Halfway along a small servo's gear train, one free-running gear must link two neighbours that share an axis 6.0 mm away. Millimetres, z=0 at its fixed seat.

- Axle: steel shaft Ø1.3, which stands still.
- Input: 9-tooth pinion, module 0.25, 20°, shift 0.35, tip Ø2.9, z=−0.35 to 1.55; reduction 39:9.
- Output: 24-tooth wheel, module 0.375, 20°, tip Ø9.78, z=1.55 to 3.65; reduction 24:7. It overlaps this gear in plan.
- The next gear on the same shaft starts at z=4.0, may rise by 0.15 and may not press on this one.
- Case wall: radius 5.16 round the shaft.
- 18.3 mN m in a stall; about 890 rpm.
- Grease, damp air.
- Yearly need: 500,000.

At 18.3 mN m the small pinion's teeth carry 18.3 / 1.23 = 15 N, so strength in damp air decides the material. Acetal keeps it. Wheel and pinion are injection moulded in one piece.

The reductions fix 39 and 7 teeth. The wheel is 10.04 mm across and clears the case by 0.14 mm. Its face is 1.1 mm thick, which leaves 0.45 mm below the overlapping wheel, or 0.2 mm when this gear rises as far as the next one lets it.

Seven teeth would be weak at the root, so the pinion's profile is shifted outward by 0.65 module, to 3.68 mm over the tips. About 0.37 mm of acetal remains between its roots and the 1.35 mm bore, which has 0.05 mm of running play.

The gear is 3.9 mm high and stops 0.1 mm short of the gear above, so no thrust reaches it. A 0.3 mm dimple under the wheel hides the gate's stub.

The part in build123d (millimetres):

```python
"""Gear B."""

from collections import namedtuple
from math import acos, cos, pi, radians, sin, tan
from build123d import *

BOTTOM_H = 5.4
MIDDLE_H = 11.0
WELL = 0.8
DRAFT = 0.5
LIP_DRAFT = 8
LEAD_IN = 0.15
DECK_Z = BOTTOM_H + MIDDLE_H
FLOOR_Z = DECK_Z - WELL
RUN_PLAY = 0.05
GEAR_CENTRES = 6.0
Stage = namedtuple("Stage", "module pinion wheel angle shift pinion_d wheel_d centres")
STAGE_2 = Stage(0.25, 9, 39, 20, 0.35, 2.9, 10.04, GEAR_CENTRES)
STAGE_3 = Stage(0.375, 7, 24, 20, 0.65, 3.68, 9.78, GEAR_CENTRES)
BACKLASH, ROOT_ROOM = 0.03, 0.06  # on exact centres; the running play adds to both
A_FACE, B_FACE, C_FACE = 0.8, 1.1, 2.1
WHEEL_GAP, END_FLOAT, B_FLOAT = 0.2, 0.15, 0.1
A_Z = FLOOR_Z + WHEEL_GAP
B_Z = A_Z + A_FACE + END_FLOAT + WHEEL_GAP
C_Z = B_Z + B_FACE + B_FLOAT + END_FLOAT + WHEEL_GAP
OUTPUT_Z = C_Z + C_FACE + END_FLOAT + WHEEL_GAP
B_H = OUTPUT_Z - B_FLOAT - B_Z
GATE_R, GATE_PIT_D, GATE_PIT_DEPTH = 3.0, 1.2, 0.3  # under each wheel: the gate's stub stays below the face
AXLE_D = 1.3
ON_BASE = (Align.CENTER, Align.CENTER, Align.MIN)


def lean(height, draft=DRAFT):
    """How far a drafted wall moves over its height."""
    return height * tan(radians(draft))


def polar(radius, angle):
    return radius * cos(angle), radius * sin(angle)


def involute(angle):
    return tan(angle) - angle


def toothed(stage, teeth, shift, tip, root):
    """Outline of an involute gear whose flanks run smoothly into full round roots; one tooth is centred on +x."""
    pressure = radians(stage.angle)
    base = stage.module * teeth / 2 * cos(pressure)
    thickness = pi / 2 + 2 * shift * tan(pressure) - BACKLASH / stage.module / 2

    def half(radius):
        return thickness / teeth + involute(pressure) - involute(acos(base / radius))

    def bottom(radius):
        """Of the round that touches both flanks of a gap at this radius."""
        across = pi / teeth - half(radius)
        slope = acos(base / radius) + across
        return radius * (cos(across) - sin(across) * (1 - sin(slope)) / cos(slope))

    foot = base
    while bottom(foot) < root:
        foot += stage.module / 200
    radii = [foot + (tip - foot) * (k / 5) ** 1.5 for k in range(6)]
    with BuildSketch(mode=Mode.PRIVATE) as outline:
        with BuildLine():
            for k in range(teeth):
                middle, gap, following = (2 * pi * (k + part) / teeth for part in (0, 0.5, 1))
                for side in (-1, 1):
                    Spline([polar(r, middle + side * half(r)) for r in radii])
                ThreePointArc(polar(tip, middle - half(tip)), polar(tip, middle), polar(tip, middle + half(tip)))
                ThreePointArc(polar(foot, middle + half(foot)), polar(root, gap), polar(foot, following - half(foot)))
        make_face()
    return outline.sketch


def pinion_outline(stage):
    return toothed(stage, stage.pinion, stage.shift, stage.pinion_d / 2, stage.centres - stage.wheel_d / 2 - ROOT_ROOM)


def wheel_outline(stage):
    """The wheel takes the shift that the centres leave for it."""
    teeth, pressure = stage.pinion + stage.wheel, radians(stage.angle)
    working = acos(stage.module * teeth / 2 * cos(pressure) / stage.centres)
    shift = (involute(working) - involute(pressure)) * teeth / (2 * tan(pressure)) - stage.shift
    return toothed(stage, stage.wheel, shift, stage.wheel_d / 2, stage.centres - stage.pinion_d / 2 - ROOT_ROOM)


def lead_in(diameter, at, up=True, size=LEAD_IN):
    """The cone that chamfers the mouth of a hole; up: the mouth opens upward."""
    plane = Plane(origin=at, z_dir=(0, 0, -1 if up else 1))
    return Solid.make_cone(diameter / 2 + size, diameter / 2 - size, 2 * size, plane)


def gate_pit():
    """The dimple under a wheel in which its gate tears off."""
    floor = GATE_PIT_D / 2 - lean(GATE_PIT_DEPTH, LIP_DRAFT)
    return Solid.make_cone(GATE_PIT_D / 2, floor, GATE_PIT_DEPTH, Plane(origin=(GATE_R, 0, 0)))


driven = STAGE_2
driving = STAGE_3
face = B_FACE
height = B_H
axle = AXLE_D

with BuildPart(mode=Mode.PRIVATE) as gear:
    extrude(wheel_outline(driven), amount=face)
    extrude(pinion_outline(driving), amount=height)
    Cylinder((axle + RUN_PLAY) / 2, height, align=ON_BASE, mode=Mode.SUBTRACT)
    add(lead_in(axle + RUN_PLAY, (0, 0, 0), up=False), mode=Mode.SUBTRACT)
    add(gate_pit(), mode=Mode.SUBTRACT)

result = gear.part
```
